Behind the battery's front panel, the two black power terminals have to be joined by a conductor. Each ends in an M8 stud with a flat shoulder 15 mm across. The studs are 46 mm apart and parallel, and both shoulders lie in one plane. The full thread begins 2.5 mm from the shoulder.

The battery's own cable lug is clamped on top of the conductor at one stud. Washers 16 mm across and M8 nuts, tightened to 10 N m, close both joints. The terminals are screwed in separately, so their spacing varies by a few tenths of a millimetre.

The battery delivers 100 A. When a second one is cabled through these terminals, up to 200 A can flow from stud to stud. Surroundings are dry, 0 to 40 °C, without a fan. We build 3,000 batteries a year, each with one such joint.

Both shoulders lie in one plane, so a flat copper bar joins them without a bend. I laser-cut it, tumble off the burrs, which would spoil the contact faces, and tin it.

The section is 20 x 3 mm. Between the studs 200 A gives 200 / 60 = 3.3 A/mm². Beside a hole only (20 - 9) x 3 = 33 mm² remain, or 6.1 A/mm², but over a few millimetres and with the stud's shoulder pressed against the copper. The warming with two batteries is still to be tested.

The 3 mm thickness also covers the 2.5 mm without full thread, so the nut can clamp. The width supports the 16 mm washers with 2 mm to spare at each side, and the ends run 12 mm past the hole centres.

The holes are 9 mm. That leaves 0.5 mm all round each M8 stud for the scatter in spacing.

The model, in FreeCAD:

```python
"""Negative link."""

import FreeCAD as App
import Part
from FreeCAD import Vector

CLEAR = {3: 3.4, 4: 4.5, 5: 5.5, 6: 6.6, 8: 9}
TERMINAL_PITCH = 46
BAR_W, BAR_T, BAR_END, BAR_CORNER = 20, 3, 12, 3  # copper links


def flat(length, width, t, corner=1):
    sheet = Part.makeBox(length, width, t, Vector(-length / 2, -width / 2, 0))
    upright = [e for e in sheet.Edges if e.BoundBox.ZLength > t / 2]
    return sheet.makeFillet(corner, upright)


link = flat(TERMINAL_PITCH + 2 * BAR_END, BAR_W, BAR_T, BAR_CORNER)
for x in (-TERMINAL_PITCH / 2, TERMINAL_PITCH / 2):
    link = link.cut(Part.makeCylinder(CLEAR[8] / 2, BAR_T + 2, Vector(x, 0, -1)))

result = link
Part.show(result)
```
